An energy chain brings cables to the crane's lifting platform and needs a place to end there. Use two datums: the back face of the platform's top chord, and the height of the chain's two fixing screws.

The chord is a painted steel tube. Its back face spans from 110 to 260 mm above the screws, with 12 mm corner radii. The chain's end piece is 144 mm wide and reaches 45 mm above and below the screws. Its front face must sit 220 mm behind the chord. It takes two M8 screws, 100 mm apart, put in from the front.

The chain hangs 245 mm behind the chord and weighs up to 110 N with its cables. It moves with every lift. One per crane, so 12 a year.

A single bend does the job: a shelf runs back from the chord, then turns down to form the wall that the chain is screwed to. Laser-cut and bent sheet suits 12 pieces, since a change of chain means only a new drawing.

At the weld the chain's weight gives 110 N × 245 mm = 27 N m. On a section of 144 × 5 mm that is 45 MPa, so plain S235 is enough and leaves room for jerks.

The shelf meets the chord 155 mm above the screws, on the flat part of its face. The wall's rear face lies 220 mm back. It goes down to 50 mm below the screws, so the end piece is backed over its full height and its full 144 mm width. Two 9 mm holes take the M8 screws, which are reached from the open front. The inside bend radius is 7.5 mm.

CAD program (build123d, mm):

```python
"""Chain landing. The chord's back face is at y = -30, +y runs back from it, and the two screws are at z = 0."""

from build123d import *

X, Y, Z = Vector(1, 0, 0), Vector(0, 1, 0), Vector(0, 0, 1)
SIDES = (-1, 1)
CUT = Mode.SUBTRACT
CLEAR = {4: 4.5, 5: 5.5, 6: 6.6, 8: 9, 10: 11, 12: 13.5, 16: 17.5, 20: 22}  # ISO 273 clearance holes
ECHAIN_WIDE = 170
ECHAIN_END_Z = 1290
ECHAIN_BOLTS = (-50, 50)
LANDING_T = 5
LANDING_FOLD = [(-30, 1445), (187.5, 1445), (187.5, 1240)]


def at(x=0, y=0, z=0, up=Z, side=None):
    """A place whose own z points along up and whose own x along side."""
    return Location(Plane((x, y, z), x_dir=side or (Y if abs(up.X) > 0.5 else X), z_dir=up))


def rods(d, starts, way, length, mode=Mode.ADD):
    with Locations(*[at(*start, way) for start in starts]):
        Cylinder(d / 2, length, align=(Align.CENTER, Align.CENTER, Align.MIN), mode=mode)


def drill(d, starts, way, depth):
    rods(d, starts, way, depth, CUT)


def bend_radius(t):
    return t if t < 3 else 1.5 * t


def folded(middle, t, plane):
    """The section of a sheet of thickness t that is bent along this middle line."""
    points = [Vector(*p) for p in middle]
    ways = [(b - a).normalized() for a, b in zip(points, points[1:])]
    normals = [Z.cross(way) for way in ways]
    mitres = [normals[0], *((a + b) / (1 + a.dot(b)) for a, b in zip(normals, normals[1:])), normals[-1]]
    edges = {s: [p + m * (s * t / 2) for p, m in zip(points, mitres)] for s in SIDES}
    with BuildSketch(plane) as sketch:
        Polygon(*[(p.X, p.Y) for p in edges[-1] + edges[1][::-1]], align=None)
        for k in range(1, len(points) - 1):
            for s in SIDES:
                inside = ways[k - 1].cross(ways[k]).Z * s > 0
                fillet(sketch.vertices().sort_by_distance(edges[s][k])[0], bend_radius(t) + (0 if inside else t))
    return sketch.sketch


with BuildPart() as bracket:
    extrude(folded(LANDING_FOLD, LANDING_T, Plane.YZ.shift_origin((0, 0, -ECHAIN_END_Z))), ECHAIN_WIDE / 2 - 13, both=True)
    drill(CLEAR[8], [(x, LANDING_FOLD[1][0] - LANDING_T / 2, 0) for x in ECHAIN_BOLTS], Y, LANDING_T)

result = bracket.part
```
